A robot's base motor lies crosswise in an opening at the front of the iron base. It needs a cover against spatter and knocks that comes off quickly, since the motor's plugs are behind it. Coordinates start at the base axis on the floor: x forward, y left, z up.

- Motor flange: 148 mm across, centred at x 116, z 106, near y −124. Cables reach about x 190.
- Opening: z 44 to 170, closed on the left by a wall whose outside is at y 121, out to x 165.
- Shelf above it: flat at z 185 out to x 158, then rounded off to x 161, with M5 threads at x 151 and y −95, 58 and 98.
- A block 76 mm wide, centred on y 0, rises through the shelf and ends at x 167.
- Gear plate: inner face at y −124. Its pad on the base rises past the shelf to z 206; at the shelf's height it reaches forward to x 139 and left to y −96.
- Foot: top at z 22.
- 1,500 a year.

Three flat sides do this job: roof, front and left. The gear plate closes the right. I cut them from one 3 mm S235 sheet by laser and bend roof and left side back from the front, so nothing is welded. Powder coat protects it.

The front's inner face is at x 202, 12 mm clear of the motor's flange. The roof reaches back to x 141, 2 mm short of the gear plate's pad, and lies on the last 17 mm of the shelf's flat. Three button screws hold it there, all driven from above. A notch 92 mm wide, reaching x 172, lets the roof pass the block with 8 mm at each side and 5 mm in front. Left open, this gap lets spatter that strikes the block drop onto the motor's plugs. A 2 mm self-adhesive silicone sheet closes it. It is stuck on the roof after coating, from x 158, where the shelf's flat ends, to x 187, and is 120 mm wide, so at least 14 mm of it lies on the steel and the nearest screw's head stays 2 mm clear. Its cut-out follows the block 2 mm inside the block's outline, 72 mm wide and as far as x 165, so its edge bends against the iron and takes up the casting's scatter. The sheet comes off with the hood.

The left side ends at z 179, 6 mm under the roof's lower face, so the two bends never meet in the corner. It stands 3 mm outside the wall. The lower edge is at z 30, 8 mm above the foot. On the right, 1 mm is left to the gear plate.

CAD program (CadQuery, mm):

```python
"""Motor hood."""

import cadquery as cq

CLEARANCE = {3: 3.4, 4: 4.5, 5: 5.5, 6: 6.6, 8: 9, 10: 11}
GEAR_FACE = -124
SHELF_TOP = 185
HOOD_FRONT, HOOD_BACK, HOOD_LOW, HOOD_LEFT, HOOD_THICK, HOOD_NOTCH = 205, 141, 30, 124, 3, (172, 46, 16)
HOOD_BOLTS = [(151, -95), (151, 58), (151, 98)]
HOOD_RIGHT, HOOD_SIDE_HIGH = GEAR_FACE + 1, 149


def angle_section(plane, corner, leg_u, leg_v, thick):
    """A bent angle with its outer corner at (u, v) and legs toward -u and -v; the inner radius is one thickness."""
    (u, v), r = corner, 2 * thick
    return (
        plane.moveTo(u - leg_u, v)
        .lineTo(u - r, v)
        .tangentArcPoint((u, v - r), relative=False)
        .lineTo(u, v - leg_v)
        .lineTo(u - thick, v - leg_v)
        .lineTo(u - thick, v - r)
        .tangentArcPoint((u - r, v - thick), relative=False)
        .lineTo(u - leg_u, v - thick)
        .close()
    )


deep, roof, edge = HOOD_FRONT - HOOD_BACK, SHELF_TOP + HOOD_THICK, HOOD_LEFT - 2 * HOOD_THICK

hood = angle_section(
    cq.Workplane("XZ", origin=(0, HOOD_RIGHT, 0)), (HOOD_FRONT, roof), deep, roof - HOOD_LOW, HOOD_THICK
).extrude(-(edge - HOOD_RIGHT))

side = angle_section(
    cq.Workplane("XY", origin=(0, 0, HOOD_LOW)), (HOOD_FRONT, HOOD_LEFT + HOOD_THICK), deep, 4 * HOOD_THICK, HOOD_THICK
).extrude(HOOD_SIDE_HIGH)

# a silicone sheet, stuck on the roof and not drawn, closes the gap round the block
notch = (
    cq.Workplane("XY", origin=(0, 0, SHELF_TOP))
    .box(HOOD_NOTCH[0], 2 * HOOD_NOTCH[1], HOOD_THICK, centered=(False, True, False))
    .edges("|Z")
    .fillet(HOOD_NOTCH[2])
)

holes = (
    cq.Workplane("XY", origin=(0, 0, SHELF_TOP))
    .pushPoints(HOOD_BOLTS)
    .circle(CLEARANCE[5] / 2)
    .extrude(HOOD_THICK)
)

result = hood.union(side).cut(notch).cut(holes)
```
